- Hidden joint between a rover's roof and the sloping wall at its end.
- Datum: middle of the line of roof screws, on the roof's underside; mm.
- Roof: two M2.5 screws come straight down at 31.6 either side of the datum.
- Sloping wall: its inner surface starts 3.5 outward of the datum at roof level, and runs down and outward at 51.3° from level. Two M2.5 screws enter square to it, also 31.6 either side, 11.4 outward and 9.9 down.
- Room: 71 between the side walls.
- Loads: handling, and the pull of the screws.
- Ten a year.

Two thin plates meet here at an angle, and neither can hold a thread in its edge. A solid bar in the corner can take both pairs of screws. No strip is sold with this bevel, so I mill the section, 19.5 mm wide and 19 mm high, along a length of 20 mm square 6061 bar. Then I saw it into pieces, and drill and tap them in a jig.

The top is 7.5 mm wide and lies under the roof. The front face follows the wall's slope for 15 mm of height, so both plates pull up flat. Below that the bar goes 4 mm straight down, to 19 mm in all, which puts metal round the sloping threads.

The threads are 6.5 mm deep, more than twice the screw's diameter. Both pairs share the same 31.6 mm positions, but the roof's holes end about 8.5 mm down, well short of the sloping ones. The length is 70 mm, which leaves half a millimetre at each side wall and about 2 mm of metal outside the last thread.

The model, in CadQuery:

```python
"""Brow cleat."""

from math import hypot
import cadquery as cq

END_Y = 158
RIDGE_Y = 218
RIDGE_Z = 75
ROOF_Z = 150
SKIN = 2.5
PANEL = 1
SLOPE = hypot(RIDGE_Y - END_Y, RIDGE_Z)
SLOPE_Y, SLOPE_Z = (RIDGE_Y - END_Y) / SLOPE, RIDGE_Z / SLOPE
PITCH = {2: 0.4, 2.5: 0.45, 3: 0.5, 4: 0.7, 5: 0.8}  # ISO 261 coarse threads


def pairs(*points):
    """Each point and its twin across x = 0."""
    return [(side * x, *rest) for x, *rest in points for side in ((1, -1) if x else (1,))]


BROW_SCREWS = pairs((31.6, 83))
BROW_Y = 152


def tap_hole(size, depth):
    """A blind tapped hole along -z, with the tap drill's run-out and point."""
    core, bottom = size - PITCH[size], -depth - 3 * PITCH[size]
    return (
        cq.Workplane("XZ")
        .polyline([
            (0, 0),
            (size / 2, 0),
            (size / 2, -depth),
            (core / 2, -depth),
            (core / 2, bottom),
            (0, bottom - 0.3 * core),
        ])
        .close()
        .revolve(360, (0, 0), (0, 1))
        .val()
    )


EDGE_TAP = 6.5
BROW_CORNER = cq.Vector(0, -BROW_Y, ROOF_Z - SKIN)
BROW_L = 70
UPPER = cq.Plane(
    origin=cq.Vector(0, -RIDGE_Y, RIDGE_Z) - BROW_CORNER,
    xDir=(1, 0, 0),
    normal=(0, -SLOPE_Z, SLOPE_Y),
)


def brow_cleat_section():
    front = BROW_Y - END_Y - SKIN * SLOPE_Y / SLOPE_Z + (SKIN + PANEL) / SLOPE_Z
    toe = front - 15 * SLOPE_Y / SLOPE_Z
    return [(front, 0), (toe, -15), (toe, -19), (4, -19), (4, 0)]


def make_brow_cleat():
    tap = tap_hole(2.5, EDGE_TAP)
    upper_taps = (
        cq.Workplane(UPPER)
        .workplane(offset=-SKIN - PANEL)
        .pushPoints(BROW_SCREWS)
        .eachpoint(lambda loc: tap.moved(loc), True)
    )
    roof_taps = (
        cq.Workplane("XY")
        .pushPoints([(x, 0) for x, _ in BROW_SCREWS])
        .eachpoint(lambda loc: tap.moved(loc), True)
    )
    return (
        cq.Workplane("YZ")
        .polyline(brow_cleat_section())
        .close()
        .extrude(BROW_L / 2, both=True)
        .cut(upper_taps)
        .cut(roof_taps)
    )


result = make_brow_cleat()
```
